- Skin for the rear end of a low driverless vehicle; 200 a year, with little money for tooling.
- Datum: the seam with the side panels, 590 mm wide and 280 mm behind the vehicle's centre. Heights are from the floor.
- A steel wall behind the skin, its face 102.5 mm from the seam, takes knocks.
- Steel wings take M4 screws at 260 mm each side, 50 from the seam. A driver reaches two screws at 58 each side, 88 from the seam.
- A scanner hangs from above, its axis 52 from the seam. It dips to 165 mm high, about 62 across, and its beam passes at 182. The end must slide off past it.
- Two lamps, 84 x 23 with 90 x 29 rims, sit at 136 each side, 90 high.
- A bumper takes M5 screws at 60 and 180 each side, 53 high; its 5.2 mm lead sleeve enters at 146 to the right.
- Floor clearance 30 mm. The vehicle turns on the spot among people.

Two hundred a year can't carry an injection tool this size, so I vacuum-form the shell from black ABS, 3.5 mm thick, and rout its openings. The sides and roof lean 3 degrees so that it leaves the tool.

It is 106 mm deep, so its inside lies flat on the steel wall and a knock goes into steel. The roof starts at 172 mm, 10 below the scanner's beam, and falls outward with the draft. Corners of 92 mm radius cut the swept radius from about 480 to 450 mm, and they also keep the sheet from thinning there.

The scanner's notch is 70 wide, about 4 mm clear on each side, and open at the seam so that the end pulls straight off. The lamp windows are 85 x 24 slots, which the lamps' rims cover. Two 13 mm holes let the driver through the roof, and 4.5 mm holes take the M4 screws. The lower edge is trimmed at 30 mm.

The part in build123d (millimetres):

```python
"""Rear shell."""

import math
from build123d import *

BODY_W, BODY_L, CORNER_R = 590, 772, 92
CLEARANCE = 30
WALL, DRAFT = 3.5, 3  # formed ABS
SEAM_Y, SHELL_TOP, SHELL_EDGE_R = 280, 172, 7
SHELL_DEEP = BODY_L / 2 - SEAM_Y
SHELL_SCREW = (260, 330)  # on the roof of an end shell, at each corner
LAMP_X = 136
LAMP_Z = 90
LAMP_L = 90
LAMP_H = 29
LAMP_HOLE = (LAMP_L - 5, LAMP_H - 5)
CHARGER_Z = 95
CHARGER_HOLE = (60, 40, 6)
BUMPER_SCREW_Z = 53
BUMPER_SCREWS = (-180, -60, 60, 180)
BUMPER_LEAD = 6
BUMPER_LEAD_X = 146
END_SCREW = (58, 368)
DRIVER_HOLE = 13
SCANNER_Y = 332
SCANNER_NOTCH = 70
LEAN = math.tan(math.radians(DRAFT))
CLEAR = {3: 3.4, 4: 4.5, 5: 5.5, 6: 6.6, 8: 9, 12: 13.5}  # clearance holes


def both(x, y):
    return [(-x, y), (x, y)]


def mirrored(half):
    """A whole outline from its right half."""
    return [*half, *[(-p[0], *p[1:]) for p in reversed(half)]]


def outline(points, plane=Plane.XY):
    """A sketch through corners (x, y) or (x, y, radius)."""
    area = sum(a[0] * b[1] - a[1] * b[0] for a, b in zip(points, [*points[1:], points[0]]))
    with BuildSketch(plane) as sketch:
        Polygon(*[p[:2] for p in (points if area > 0 else points[::-1])], align=None)
        for p in points:
            if len(p) > 2 and p[2]:
                fillet(sketch.vertices().sort_by_distance((*p[:2], 0))[0], p[2])
    return sketch.sketch


def end_body(inset, below=0):
    """An end shell's body: y is the height above the floor, z points out from the seam."""
    x, top = BODY_W / 2 - inset + below * LEAN, SHELL_TOP - inset + below * LEAN
    with BuildPart() as body:
        extrude(outline(mirrored([(x, -below), (x, top)]), Plane.XY.offset(-below)), SHELL_DEEP - inset + below, taper=DRAFT)
        fillet(body.faces().sort_by(Axis.Z)[-1].edges().filter_by(Axis.Y), CORNER_R - inset)
        roof = body.faces().sort_by(Axis.Y)[-1]
        fillet([e for e in roof.edges() if e.center().Z > 0], SHELL_EDGE_R - inset)
    return body.part


def roof_holes():
    """In an end shell's roof: each hole's diameter, and a place on the outer face whose z points out."""
    at = lambda x, y: Pos(x, SHELL_TOP - (y - SEAM_Y) * LEAN, y - SEAM_Y)
    return [(CLEAR[4], at(*p) * Rot(DRAFT - 90, 0, 0)) for p in both(*SHELL_SCREW)] + [(DRIVER_HOLE, at(*p) * Rot(-90, 0, 0)) for p in both(*END_SCREW)]


charger = False

with BuildPart() as shell:
    add(end_body(0))
    add(end_body(WALL, 1), mode=Mode.SUBTRACT)
    split(bisect_by=Plane.XZ.offset(-CLEARANCE), keep=Keep.BOTTOM)
    with BuildSketch(Plane.XY.offset(SHELL_DEEP)):
        with Locations(*both(LAMP_X, LAMP_Z)):
            SlotOverall(*LAMP_HOLE)
        with Locations(*[(x, BUMPER_SCREW_Z) for x in BUMPER_SCREWS]):
            Circle(CLEAR[5] / 2)
        with Locations((BUMPER_LEAD_X, BUMPER_SCREW_Z)):
            Circle(BUMPER_LEAD / 2)
        if charger:
            with Locations((0, CHARGER_Z)):
                RectangleRounded(*CHARGER_HOLE)
    extrude(amount=-2 * WALL, mode=Mode.SUBTRACT)
    for d, place in roof_holes():  # two for the M4 screws, two for the driver
        with Locations(place):
            Cylinder(d / 2, 4 * WALL, mode=Mode.SUBTRACT)
    with BuildSketch(Plane.XZ.offset(-SHELL_TOP)):  # round the scanner's head, and open so that the end slides off
        SlotCenterToCenter(2 * (SCANNER_Y - SEAM_Y), SCANNER_NOTCH, rotation=90)
    extrude(amount=4 * WALL, mode=Mode.SUBTRACT)

result = shell.part
```
